This part insulates and holds two live terminals at the rear of a steel motor can, and keeps the magnets from sliding back when a parcel is dropped.

Depths are forward from the end plate's front face. The can's bore is 25.9 mm. The plate, 0.9 thick, has 1.85 mm holes at radius 11, 28° either side of 0° and 180°. At 0° and 180° it has notches 5.65 wide, from radius 10 outward. The terminals stand there at radius 11.25. They are 0.5 thick, with two pairs of 3.9 mm barbs and a forward foot 5.2 wide. Once each is fitted, a lance 1.6 wide is struck outward from it, 2.1 behind its foot, to bear on this part. A receptacle pushes one forward with 64 N. Brush springs sweep inside radius 11.7. The magnets end at depth 11.1, between radii 9.15 and 12.95, with edges at 150° and 330°; each may hit with 8 N. A wire spring's leg ends beside the edge at 150°.

Stall heats the terminals briefly. Make 2,000,000 a year.

Glass-filled nylon insulates, stays stiff when warm and can be heat-staked, so one moulding does all three jobs.

It is a shallow cup, 25.6 mm across with 0.9 walls, standing 5.3 deep between the terminals and the can. A 15 mm opening clears the middle. Two sockets rise 1.2 through the plate's notches. Their slots are 3.5 wide, so the 3.9 barbs bite 0.2 a side. Alone, the barbs would bear the 64 N on 0.4 mm², at 160 MPa; the lance adds 0.8 mm² on the socket's end, which brings it down to 53 MPa.

Four 1.6 mm pegs pass through the plate and are staked to 2.6 heads. A 64 N push acts just outside the nearest two and puts about 35 N on each: on 2 mm² that is 17 MPa.

Two prongs, 3.6 wide, reach 10.8 deep at 147° and 327°. They stop 0.3 short of the magnets, and one also covers the spring's leg.

The cup has 0.6° of draft. Its rim has two flats 0.5 deep; the gate lies on one, where its stub clears the can.

CAD program (FreeCAD, mm):

```python
"""Brush holder. z = 0 is the face that lies on the end plate, and forward is -z. Its two prongs stop the magnets and their spring if a knock shifts them."""

import math
import FreeCAD as App
import Part
from FreeCAD import Vector

GAPS = (0, 180)  # between the magnets, where the terminals stand
DRAFT = 0.6
WALL = 0.9
STOP_AT = 4.2
SEAT_AT = 35.3
MAGNET_L = 20
HOLDER_D, HOLDER_H, HOLDER_WALL, HOLDER_FLOOR, HOLDER_OPENING, HOLDER_FILLET = 25.6, 5.3, 0.9, 0.9, 15, 0.25
GATE_FLAT = 0.5  # a flat on each side of the rim; the gate lies on one, where its vestige clears the can
PRONG_W, PRONG_ANGLE, PRONG_PLAY = 3.6, 147, 0.3
PEG_D, PEG_R, PEG_ANGLE, PEG_HEAD_D, PEG_HEAD_H = 1.6, 11, 28, 2.6, 0.5
SOCKET_L, SOCKET_W, SOCKET_H, SOCKET_CORNER_R, CAP_PLAY = 5.4, 2.2, 1.2, 0.7, 0.25
TERMINAL_R = 11.25
TERMINAL_T = 0.5
FOOT_W = 5.2
BARB_W = 3.9
BARB_GRIP = 0.4
LEAN = math.tan(math.radians(DRAFT))
MAGNET_END = STOP_AT + MAGNET_L
SLOT_L = HOLDER_FLOOR + SOCKET_H
PEG_ANGLES = [gap + side * PEG_ANGLE for gap in GAPS for side in (-1, 1)]
ORIGIN, X, Z = Vector(0, 0, 0), Vector(1, 0, 0), Vector(0, 0, 1)


def polar(r, angle):
    return r * math.cos(math.radians(angle)), r * math.sin(math.radians(angle))


def rounded_outline(corners):
    """A closed wire in XY from corners (x, y, corner radius)."""
    points = [Vector(x, y, 0) for x, y, _ in corners]
    starts, ends, arcs = [], [], []
    for i, (_, _, radius) in enumerate(corners):
        p = points[i]
        if not radius:
            starts.append(p)
            ends.append(p)
            arcs.append(None)
            continue
        back = (points[i - 1] - p).normalize()
        ahead = (points[(i + 1) % len(points)] - p).normalize()
        half = back.getAngle(ahead) / 2
        inward = (back + ahead).normalize()
        start = p + back * (radius / math.tan(half))
        end = p + ahead * (radius / math.tan(half))
        middle = p + inward * (radius / math.sin(half) - radius)
        starts.append(start)
        ends.append(end)
        arcs.append(Part.Arc(start, middle, end).toShape())
    edges = []
    for i, arc in enumerate(arcs):
        if arc:
            edges.append(arc)
        edges.append(Part.LineSegment(ends[i], starts[(i + 1) % len(starts)]).toShape())
    return Part.Wire(edges)


def upright(corners):
    """A face in the YZ plane from corners (y, z, corner radius)."""
    return Part.Face(rounded_outline(corners).rotated(ORIGIN, X, 90).rotated(ORIGIN, Z, 90))


def turned(corners):
    """A body of revolution about z from corners (radius, z, corner radius)."""
    return upright(corners).revolve(ORIGIN, Z, 360)


def flatted(top, bottom):
    """A drafted disc between two corners (radius, z, corner radius), with the gate's flats at +y and -y."""
    side = [(r - GATE_FLAT, z, corner) for r, z, corner in (top, bottom)]
    disc = turned([(0, top[1], 0), top, bottom, (0, bottom[1], 0)])
    profile = upright([*side, *[(-y, z, corner) for y, z, corner in side[::-1]]])
    profile.translate(Vector(-HOLDER_D, 0, 0))
    return disc.common(profile.extrude(Vector(2 * HOLDER_D, 0, 0)))


def drafted_block(length, width, height, corner_r=0):
    """A block on z = 0, centred in x and y, that narrows towards z = height."""
    sections = []
    for z in (0, height):
        inset = LEAN * abs(z)
        x, y = length / 2 - inset, width / 2 - inset
        corner = corner_r - inset if corner_r else 0
        section = rounded_outline([(-x, -y, corner), (x, -y, corner), (x, y, corner), (-x, y, corner)])
        sections.append(section.translated(Vector(0, 0, z)))
    return Part.makeLoft(sections, True, True)


staked = True

r, reach = HOLDER_D / 2, SEAT_AT - MAGNET_END - PRONG_PLAY


def wall(height):
    return [(r, 0, 0), (r - LEAN * height, -height, 0), (r - HOLDER_WALL + LEAN * height, -height, 0)]


# The cup, as deep as the prongs: its outside and its hollow both have the two flats, so the wall stays even
rim, outer_end, inner_end = wall(reach)
floor = (r - HOLDER_WALL + LEAN * HOLDER_FLOOR, -HOLDER_FLOOR, HOLDER_FILLET)
holder = flatted(rim, outer_end).cut(flatted(floor, inner_end))
holder = holder.cut(Part.makeCylinder(HOLDER_OPENING / 2, 2 * reach, Vector(0, 0, -reach)))

# Beyond the cup's lip, only the prongs stay
prongs = drafted_block(2 * HOLDER_D, PRONG_W, -reach).rotated(ORIGIN, Z, PRONG_ANGLE)
beyond_lip = Part.makeCylinder(r, reach - HOLDER_H, Vector(0, 0, -reach))
holder = holder.cut(beyond_lip.cut(prongs))

# Sockets that lead the terminals through the plate; the fillet stops short of each terminal's foot
socket = drafted_block(SOCKET_W, SOCKET_L, SOCKET_H, SOCKET_CORNER_R)
slot_w = BARB_W - BARB_GRIP
foot_t = TERMINAL_T + CAP_PLAY
for x in (TERMINAL_R, -TERMINAL_R):
    holder = holder.fuse(socket.translated(Vector(x, 0, 0)))
    holder = holder.cut(Part.makeBox(TERMINAL_T, slot_w, SLOT_L, Vector(x - TERMINAL_T / 2, -slot_w / 2, -HOLDER_FLOOR)))
    holder = holder.cut(Part.makeBox(foot_t, FOOT_W, 2 * HOLDER_FILLET,
                                     Vector(x - foot_t / 2, -FOOT_W / 2, -HOLDER_FLOOR - 2 * HOLDER_FILLET)))

# Pegs, heat-staked behind the plate
pegs = []
for angle in PEG_ANGLES:
    x, y = polar(PEG_R, angle)
    if staked:
        pegs.append(Part.makeCylinder(PEG_D / 2, WALL, Vector(x, y, 0)))
        pegs.append(Part.makeCylinder(PEG_HEAD_D / 2, PEG_HEAD_H, Vector(x, y, WALL)))
    else:
        pegs.append(Part.makeCylinder(PEG_D / 2, WALL + PEG_HEAD_H * (PEG_HEAD_D / PEG_D) ** 2, Vector(x, y, 0)))

result = holder.multiFuse(pegs).removeSplitter()
Part.show(result)
```
